Lower part of the water tank in a window robot. Datum: the upper wheel's axis; Z from the glass; 0° points to the robot's upper end, which is up in use. Sizes in mm.

- Stands on the chassis floor at Z 24; a separate lid is joined at Z 46.
- Room: between radius 36.5 and 66, from -45° to 45°; beyond that only at the filler, the tubes and the gap named below.
- Holds at least 33 ml below Z 46, of 50 in all.
- Filled from the glass side through an 11.4 hole in the floor, Z 22 to 24, at radius 58, 0°. A plug fits an 8 mm bore.
- Fixed from below at radius 52, ±23°, with 2.6 x 8 screws.
- Feeds a silicone tube, 2.5 x 4.5, at each end: radius 52, Z 40.
- The level shows in a gap in the chassis wall, from Z 28.5 to 39. It is 64 wide at its foot, and its sides lean out 3° upward, to 65.1 at Z 39. The wall's outer radius is 70.5, about a point 1 mm inboard, leaning in 3° downward.
- 60,000 a year.

The level has to be seen, so the tank is moulded in clear ABS, which also welds well.

Its plan is a quarter ring, radius 38 to 65.7 mm, with 2 mm walls. Inside that is about 1,835 mm² of area and 20 mm of height, or some 36 ml. With 0° up, the two ends hang lowest, so each end wall has an outlet: a barbed spigot, 3.4 mm across and standing out 5.5 mm, with a 1.6 mm bore. A little water stays below them.

A clear pane stands out from the wall on a shelf and fills the gap in the chassis with 0.2 mm all round, following its curve and lean. So the housing stays closed, and the water shows behind it. In use, though, the pane is at the tank's top: once some 9 of the 50 ml are gone, the level has sunk below it. To read it after that, the robot must be laid flat: on its pads the pane shows levels from about 5 to 23 ml, and on its back from about 27 to 45 ml.

The filler neck, 11 mm outside, reaches down through the floor to Z 21. The screws go into closed bosses and can't leak. On the top edge a tongue 1.2 mm high carries a 0.4 mm ridge, which melts into the lid when welded ultrasonically.

The model, in CadQuery:

```python
"""Tank. The origin is on the upper wheel's axis, and the brief's 0° lies at 45°, midway between X and Y.

The pane and the chassis outline are drawn from the robot's middle, 75 mm below that axis, with 0° along X; TANK_FRAME relates the two.
"""

import math
import cadquery as cq

PAD_X = 75
WALL = 2
FINE_DRAFT = 0.6
CORNER, RIB_ROOT = 0.8, 0.5  # radii of the inside corners between walls, and at the roots of thin ribs
SHUT = 3  # lean of an edge along which the halves of a mould shut on each other
DIRECTOR, DIRECTOR_DRAFT = 0.4, 38
LOBE_X, LOBE_R = 74, 70.5
BASE_Z = 22
SEAM_Z = 39
FLOOR_Z = BASE_Z + WALL
TUB_DRAFT = 3
LEVEL_W, LEVEL_Z, LEVEL_T = 64, 28.5, 1.3  # window for the water level
PILOT = 2.05
BOSS = 5.4
TANK_R = (38, 65.7)
TANK_SPLIT = 46
TONGUE_H = 1.2
OUTLET_R, OUTLET_Z, OUTLET_LAND, SPIGOT_D, SPIGOT_L, SPIGOT_BORE = 52, 40, 6, 3.4, 6, 1.6
FILLER_R = 58
FILLER_D = 11
FILLER_BORE = 8
FILLER_Z = 21
TANK_SCREW_R = 52
TANK_SCREW_ANGLE = 23


def polar(r, angle):
    return (r * math.cos(math.radians(angle)), r * math.sin(math.radians(angle)))


TANK_FRAME = cq.Location((PAD_X, 0, 0), (0, 0, 1), -45)
DIAGONAL = (1, -1, 0)  # normal of the plane midway between X and Y


def lean(height, draft):
    return abs(height) * math.tan(math.radians(draft))


def block(plan, root, tip, draft=0):
    """A plan raised from the height root to the height tip, leaning in by the draft."""
    return cq.Workplane("XY", origin=(0, 0, root)).placeSketch(plan).extrude(tip - root, taper=draft)


def turned(profile):
    """The solid that a list of (radius, z) gives about Z."""
    return cq.Workplane("YZ").polyline(profile).close().revolve(360, (0, 0, 0), (0, 1, 0))


def peg(d, root, tip):
    """A round boss or hole, d across at its root."""
    return turned([(0, root), (d / 2, root), (d / 2 - lean(tip - root, FINE_DRAFT), tip), (0, tip)])


def bore(d, mouth, floor, lead=0.3):
    """A hole with a lead-in at its mouth."""
    narrow = d / 2 - lean(floor - mouth, FINE_DRAFT)
    return turned([(0, mouth), (d / 2 + lead, mouth), (d / 2, mouth + lead), (narrow, floor), (0, floor)])


def lobe(inset, foot, top):
    """The round end of the chassis tub, between two heights."""
    low, high = (LOBE_R - inset - lean(SEAM_Z - z, TUB_DRAFT) for z in (foot, top))
    return turned([(0, foot), (low, foot), (high, top), (0, top)]).translate((LOBE_X, 0, 0))


def level_notch(grow=0):
    """The gap in the chassis wall that shows the tank, carried on outward."""
    foot, half = LEVEL_Z - grow, LEVEL_W / 2 + grow
    wide = half + lean(TANK_SPLIT - foot, TUB_DRAFT)
    return (
        cq.Workplane("YZ", origin=(PAD_X + OUTLET_R, 0, 0))
        .polyline([(-half, foot), (half, foot), (wide, TANK_SPLIT), (-wide, TANK_SPLIT)])
        .close()
        .extrude(TANK_R[1])
    )


def spigot(root, barb=0.2):
    """For a 2.5 x 4.5 silicone tube."""
    tip, r = root + SPIGOT_L, SPIGOT_D / 2
    return turned([(0, root), (r + 0.06, root), (r, tip - 2.6), (r + barb, tip - 2.3), (r - 0.1, tip), (0, tip)])


def sector(inset=0):
    """The tank's plan: a quarter ring about the upper wheel's axis, between X and Y."""
    return (
        cq.Sketch()
        .circle(TANK_R[1] - inset)
        .circle(TANK_R[0] + inset, mode="s")
        .push([(inset + 50, inset + 50)])
        .rect(100, 100, mode="i")
        .reset()
        .vertices()
        .fillet(3.2 - inset)
    )


def at_outlets(form):
    """One on each end wall, Z pointing out."""
    return (
        form.rotate((0, 0, 0), (0, 1, 0), -90)
        .translate((0.5, OUTLET_R, OUTLET_Z))
        .mirror(DIAGONAL, union=True)
    )


def level_pane():
    """Stands on a shelf before the tank's wall and fills the gap in the chassis. The wall behind it leans in, so that the mould's blade draws."""
    r, foot = TANK_R[1], LEVEL_Z + 0.2
    room = lobe(LEVEL_T, foot + LEVEL_T, SEAM_Z).faces("<Z").edges().fillet(RIB_ROOT)
    backing = turned([(0, foot), (r + 0.25, foot), (r + 0.05, TANK_SPLIT), (0, TANK_SPLIT)])
    inside = cq.Workplane("XY", origin=(PAD_X, 0, BASE_Z)).circle(r - 0.7).extrude(TANK_SPLIT - BASE_Z)
    return (
        lobe(0, foot, SEAM_Z - 0.2)
        .cut(room)
        .union(backing.translate((PAD_X, 0, 0)))
        .cut(inside)
        .intersect(level_notch(-0.2))
    )


def outlet_lands():
    """A land over each outlet leans the other way, so that the mould parts along the barb."""
    y0, y1 = OUTLET_R - OUTLET_LAND / 2, OUTLET_R + OUTLET_LAND / 2
    spread = lean(TANK_SPLIT - OUTLET_Z, SHUT)
    step = (
        cq.Workplane("YZ")
        .polyline([(y0, OUTLET_Z), (y1, OUTLET_Z), (y1 + spread, TANK_SPLIT), (y0 - spread, TANK_SPLIT)])
        .close()
        .extrude(WALL, both=True)
    )
    return (
        cq.Workplane("XZ", origin=(0, OUTLET_R, 0))
        .polyline([(-0.25, OUTLET_Z), (0.6, OUTLET_Z), (0.6, TANK_SPLIT), (-0.05, TANK_SPLIT)])
        .close()
        .extrude(OUTLET_LAND, both=True)
        .intersect(step)
        .mirror(DIAGONAL, union=True)
    )


floor = FLOOR_Z + WALL
tank = block(sector(), TANK_SPLIT, FLOOR_Z, FINE_DRAFT)
tank = tank.cut(block(sector(WALL), TANK_SPLIT, floor, FINE_DRAFT).faces("<Z").edges().fillet(CORNER))

# tongue, and on it the ridge that melts into the lid
tongue_top = TANK_SPLIT + TONGUE_H
ridge_top = tongue_top + DIRECTOR
tongue = block(sector(WALL / 2 + 0.1), TANK_SPLIT, tongue_top).cut(block(sector(WALL), TANK_SPLIT, tongue_top))
ridge = block(sector(WALL / 2 + 0.2), tongue_top, ridge_top, DIRECTOR_DRAFT).cut(
    block(sector(WALL - 0.1 - lean(DIRECTOR, DIRECTOR_DRAFT)), ridge_top, tongue_top, DIRECTOR_DRAFT)
)
tank = tank.union(tongue).union(ridge)

pane = level_pane()
tank = tank.union(cq.Workplane(obj=pane.val().moved(TANK_FRAME.inverse)))

filler = (*polar(FILLER_R, 45), 0)
tank = tank.union(peg(FILLER_D, FLOOR_Z, FILLER_Z).translate(filler))
tank = tank.cut(bore(FILLER_BORE, FILLER_Z, floor, 0.4).translate(filler))

for side in (1, -1):
    x, y = polar(TANK_SCREW_R, 45 + side * TANK_SCREW_ANGLE)
    tip = FLOOR_Z + 8.2
    boss = peg(BOSS + 2 * lean(tip - floor, FINE_DRAFT), floor, tip)
    tank = tank.union(boss.translate((x, y, 0)))
    tank = tank.edges(cq.selectors.NearestToPointSelector((x, y, floor))).fillet(RIB_ROOT)
    tank = tank.cut(bore(PILOT, FLOOR_Z, FLOOR_Z + 6.8).translate((x, y, 0)))

tank = tank.union(outlet_lands())
tank = tank.union(at_outlets(spigot(0)))
tank = tank.cut(at_outlets(peg(SPIGOT_BORE, SPIGOT_L, -WALL - 0.5)))

result = tank
```
